Design the left end support of an air conditioner's folded coil. It carries half of about 2 kg and keeps air from slipping past the coil's end.

Positions are (forward from the casing's back, up from its underside), in mm:
- 24 copper tubes in three groups of eight. The groups start at (126, 90), running straight up; at (126, 177.9), running up and back at 55°; and at (75.6, 249.9), running down and back at 55°.
- In each group the tubes lie 7, 28, 49 and 70 along and 6 outward, and 17.5, 38.5, 59.5 and 80.5 along and 18 outward.
- The tubes are 6 mm when inserted, then expanded to 6.25.
- Screw posts, both 12 mm outside the plate's fin side: one facing forward at (18, 268) for a 3.5 mm screw, one facing up at (157, 88) for a 2.9 mm screw.
- The fan's bearing clamp reaches 87 forward between heights 97 and 163. Only its round rubber mount, 42 across about (66, 130), comes into the plate's plane; the rest stays 4 mm outside.
- The fan housing's side wall ends 172 up, from the back to 66 forward.
- Two ribs of the drain pan pass under the plate: one from 107 to 109 forward, up to 101; the other from 98 to 100 forward, up to 91.5.
- The casing's back wall comes 3.6 forward.
- Wet air; 200,000 a year.

A flat sheet can hold the tubes and close off the air in one piece. Galvanised steel 0.8 mm thick is ample for about 10 N and stands the damp. A progressive die pierces, cuts and bends it.

The 24 holes are 6.25 mm, so the tubes slide in and lock when they are expanded.

The outline is wider than the coil. It fills the space under the fold down to 175 mm, just above the fan housing's side wall. In front of that wall it runs on down to 93 mm, 4 mm inside the bearing clamp and 1.5 mm above the drain pan's lower rib. Between 105 and 110 mm forward its lower edge steps up to 101 mm, where it meets the taller rib.

A plate that stopped 92 mm forward, in front of the clamp, would not close off the air: between its edge and the side wall, 26 mm further back, about 15 cm² would stay open round the bearing's mount. So the sheet runs on to 66 mm forward and has a notch of 23 mm radius round the mount, which leaves 2 mm to it. The notch is open to the back, so the coil slides in from the front.

Two tabs are bent outward, away from the fins. The top one is 16 mm wide and lies against the forward-facing post, with a 3.9 mm hole. The foot is 12 mm wide and rests on the lower post, with a 3.2 mm hole. The two screws stand at right angles, so the plate is held both back and down.

The model, in CadQuery:

```python
"""Left end plate. side: -1 left, 1 right; the flange at the top and the foot point outward.

x runs to the right from the casing's middle, y backward from its back, so that forward is negative, and z up from its underside.
"""

import math
import cadquery as cq

GAP = 0.4
CLEAR = 3.9
SMALL_CLEAR = 3.2
SLAB_FOOT = (-126, 90)
SLAB_ANGLES = (90, 55, -55)
SLAB_L = 87.5
TUBE_PITCH = 21
COLLAR_D = 6.25
TUBES = [(7 + TUBE_PITCH * (k + row / 2), 6 + 12 * row) for row in (0, 1) for k in range(4)]
SHEET, PLATE_X, FLANGE_AT, FLANGE_L, FLANGE_W, FOOT_AT, FOOT_W = 0.8, (-338.4, 245.8), (-18, 268), 18, 16, (-157, 88), 12
END_PLATE = [(-163, 90), (-110, 90), (-110, 101), (-105, 101), (-105, 93), (-66, 93), (-66, 175), (-5, 175), (-5, 256), (FLANGE_AT[0] - 2, 256), (FLANGE_AT[0] - 2, 276),
             (-45, 266), (-157, 266), (-163, 260)]
AIR_SENSOR, EARTH = (-150, 238), (-152, 214)
MOUNT_AT, NOTCH_R = (-66, 130), 23  # round the bearing's rubber mount, 42 across


def polar(point, length, angle):
    return point[0] + length * math.cos(math.radians(angle)), point[1] + length * math.sin(math.radians(angle))


def strip(workplane, middle, tip, face, way):
    """The section of a bent sheet: a short leg along the plate, then out to the tip with its outer side at face."""
    out = math.copysign(1, tip - middle)
    outer, inner = middle - out * SHEET / 2, middle + out * SHEET / 2
    cu, cv = middle + out * 1.5 * SHEET, face + way * 2 * SHEET
    h = math.sqrt(0.5)
    return (
        workplane.moveTo(outer, face + way * 3)
        .lineTo(outer, cv)
        .threePointArc((cu - out * 2 * SHEET * h, cv - way * 2 * SHEET * h), (cu, face))
        .lineTo(tip, face)
        .lineTo(tip, face + way * SHEET)
        .lineTo(cu, face + way * SHEET)
        .threePointArc((cu - out * SHEET * h, cv - way * SHEET * h), (inner, cv))
        .lineTo(inner, face + way * 3)
        .close()
    )


COIL_X = (PLATE_X[0] + SHEET - FLANGE_L + 6, PLATE_X[1] + FLANGE_L - 6)


def slab(k):
    """Where the k-th slab of the coil begins, and its angle."""
    point = SLAB_FOOT
    for angle in SLAB_ANGLES[:k]:
        point = polar(point, SLAB_L + GAP, angle)
    return point, SLAB_ANGLES[k]


def tube_at(k, i):
    point, angle = slab(k)
    return polar(polar(point, TUBES[i][0], angle), TUBES[i][1], angle + 90)


def plate_holes(side):
    """(point, diameter); the right plate also carries the air sensor's grommet and the earth screw."""
    return [(tube_at(k, i), COLLAR_D) for k in range(3) for i in range(8)] + ([(AIR_SENSOR, 8), (EARTH, 4.3)] if side > 0 else [])


side = -1

x, (y, z) = PLATE_X[side > 0], FLANGE_AT
middle, screw = x + SHEET / 2, COIL_X[side > 0]
tip = middle + side * (FLANGE_L - SHEET / 2)

plate = cq.Workplane("YZ", origin=(x, 0, 0)).polyline(END_PLATE).close().extrude(SHEET)
plate = plate.cut(cq.Workplane("YZ", origin=(x, 0, 0)).moveTo(*MOUNT_AT).circle(NOTCH_R).extrude(SHEET))
flange = strip(cq.Workplane("XY", origin=(0, 0, z - FLANGE_W / 2)), middle, tip, y, -1).extrude(FLANGE_W)
foot = strip(cq.Workplane("XZ", origin=(0, FOOT_AT[0] + FOOT_W / 2, 0)), middle, tip, FOOT_AT[1], 1).extrude(FOOT_W)
plate = plate.union(flange).union(foot)

for point, d in plate_holes(side):
    plate = plate.cut(cq.Workplane("YZ", origin=(x, 0, 0)).moveTo(*point).circle(d / 2).extrude(SHEET))
plate = plate.cut(cq.Workplane("XZ", origin=(screw, y, z)).circle(CLEAR / 2).extrude(SHEET))
plate = plate.cut(cq.Workplane("XY", origin=(screw, *FOOT_AT)).circle(SMALL_CLEAR / 2).extrude(SHEET))

result = plate
```
